The steel holder of a 50 ml centrifuge tube needs a closed bottom. Measure from the lower end of the holder's wall.

- The wall is 32 mm outside and 30.4 mm inside, of stainless 304. The joint to it must be leak-tight, flush inside and fit for polishing.
- A rubber cushion fills the space inside. The tube's tip, 4 mm across, sits 10.2 mm below the datum, with 2 mm of rubber under it. From there the tube widens to 28.8 mm over 15 mm.
- At 4,100 rpm the contents press down with about 1.7 kN, spread by the rubber. Stress must stay below half of yield.
- It is washed, wiped with ethanol and autoclaved at 121 °C, so it must have no corners that hold dirt.
- Yearly need: 8,000.

A flat disc would bend under 1.7 kN, so the floor is a dish that works mainly in tension. Spread over the bore, the load is 2.3 MPa. In a crown of 18 mm outside radius and 0.8 mm wall that gives about 25 MPa (2.3 × 17.6 / 1.6), well below the 210 MPa yield of annealed 304.

It is blanked from 0.8 mm sheet and drawn in one stroke, as it is only 13 mm deep for 32 mm across. A 6 mm knuckle joins crown and side without a corner, which helps both the draw and the washing. The knuckle ends in a straight rim of 1.6 mm, with the wall's own diameter and thickness, so the two meet edge to edge for a butt weld.

The model, in FreeCAD:

```python
"""Sleeve floor. Its lowest point is z = 0; the lower end of the holder's wall is z = 13 (FLOOR_H)."""

import FreeCAD as App
import Part
from FreeCAD import Vector
from math import asin, cos, pi, sin

SLEEVE_D, SLEEVE_T = 32, 0.8  # bore 30.4: tube 50 hole
FLOOR_H, FLOOR_R, KNUCKLE_R = 13, 18, 6


def arc(centre, radius, start, end):
    """An arc in the XZ plane; its angles, in radians, are measured from -z towards +x."""
    points = [centre + Vector(sin(a), 0, -cos(a)) * radius for a in (start, (start + end) / 2, end)]
    return Part.Arc(*points).toShape()


def floor_plug(inset, top):
    """The solid shape of the floor's outside, or of its inside, up to a height; its pole is z = inset."""
    turn = asin((SLEEVE_D / 2 - KNUCKLE_R) / (FLOOR_R - KNUCKLE_R))
    crown_centre = Vector(0, 0, FLOOR_R)
    knuckle_centre = crown_centre + Vector(sin(turn), 0, -cos(turn)) * (FLOOR_R - KNUCKLE_R)
    crown = arc(crown_centre, FLOOR_R - inset, 0, turn)
    knuckle = arc(knuckle_centre, KNUCKLE_R - inset, turn, pi / 2)
    sides = Part.makePolygon([
        Vector(SLEEVE_D / 2 - inset, 0, knuckle_centre.z),
        Vector(SLEEVE_D / 2 - inset, 0, top),
        Vector(0, 0, top),
        Vector(0, 0, inset),
    ])
    profile = Part.Face(Part.Wire([crown, knuckle] + sides.Edges))
    return profile.revolve(Vector(0, 0, 0), Vector(0, 0, 1), 360)


outside, inside = floor_plug(0, FLOOR_H), floor_plug(SLEEVE_T, FLOOR_H)

result = outside.cut(inside)
Part.show(result)
```
